- When a guide block is taken off its rail, this part stops one row of eight loose balls from falling out.
- Datum: middle of the block, rail centre line, ball plane.
- Balls: 2.381 mm, centred 6.15 mm out, about 0.44 g a row. The steel raceway's edges are 6.2 mm out and 1.2 mm above and below the ball plane.
- On the rail, it must run free in a slot 0.7 mm wide whose floor is 4 mm out.
- Plastic caps end at ±13.9 mm. Plastic fingers at each end give it a seat 4.65 mm out, on the side towards the balls.
- Each cap's outer face has a groove 0.5 mm wide and 0.45 mm deep. From 10.3 mm out its floor slopes back at 45° to the cap's side, 11.8 mm out. The floor's corners, 10.3 mm out and at the finger's seat, are rounded to a 0.8 mm radius.
- Fitted by hand, without tools; oil and dust.
- 200,000 a year.

The slot leaves room for something very slim, and the load is only the weight of a few balls. A 0.4 mm wire of stainless 301 spring steel does it.

It runs along the middle of the row with its centre 4.45 mm from the rail's centre line. Between the wire and each raceway edge the opening is 1.93 mm, and a 2.381 mm ball cannot pass. On the rail the wire has 0.15 mm free on each side, 0.25 mm behind it, and 0.3 mm to the balls.

The ends turn outward behind the caps, then fold back at 45°. These hooks spring over the sloped ends of the grooves, so the wire holds itself without a fastener. In the groove it stays 0.05 mm below the cap's face.

All four bends lie in one plane with a 1 mm centre-line radius, 2.5 times the wire, so a simple bending machine forms it without cracking.

CAD program (build123d, mm):

```python
"""Retaining wire."""

from math import cos, radians, sin, tan
from build123d import *

BODY_L = 19.4
CAP_T = 4.2
WIRE_D, WIRE_Y, WIRE_R = 0.4, 4.45, 1
GROOVE_DEPTH = 0.45
GROOVE_X = CAP_T - GROOVE_DEPTH  # floor of its groove in the cap
HOOK_Y, HOOK_ANGLE, HOOK_L = 10.3, 45, 1.5


def wire_path():
    """The wire's centre line: along the ball row, across both caps, and hooked in behind them."""
    end = BODY_L / 2 + GROOVE_X + WIRE_D / 2
    knee = HOOK_Y + WIRE_D / 2 * tan(radians(HOOK_ANGLE / 2))
    tip_x, tip_y = end - HOOK_L * sin(radians(HOOK_ANGLE)), knee + HOOK_L * cos(radians(HOOK_ANGLE))
    with BuildLine() as path:
        FilletPolyline((-tip_x, tip_y), (-end, knee), (-end, WIRE_Y), (end, WIRE_Y), (end, knee), (tip_x, tip_y),
                       radius=WIRE_R)
    return path.wire()


path = wire_path()
with BuildPart() as wire:
    with BuildSketch(Plane(path @ 0, z_dir=path % 0)):
        Circle(WIRE_D / 2)
    sweep(path=path)

result = wire.part
```
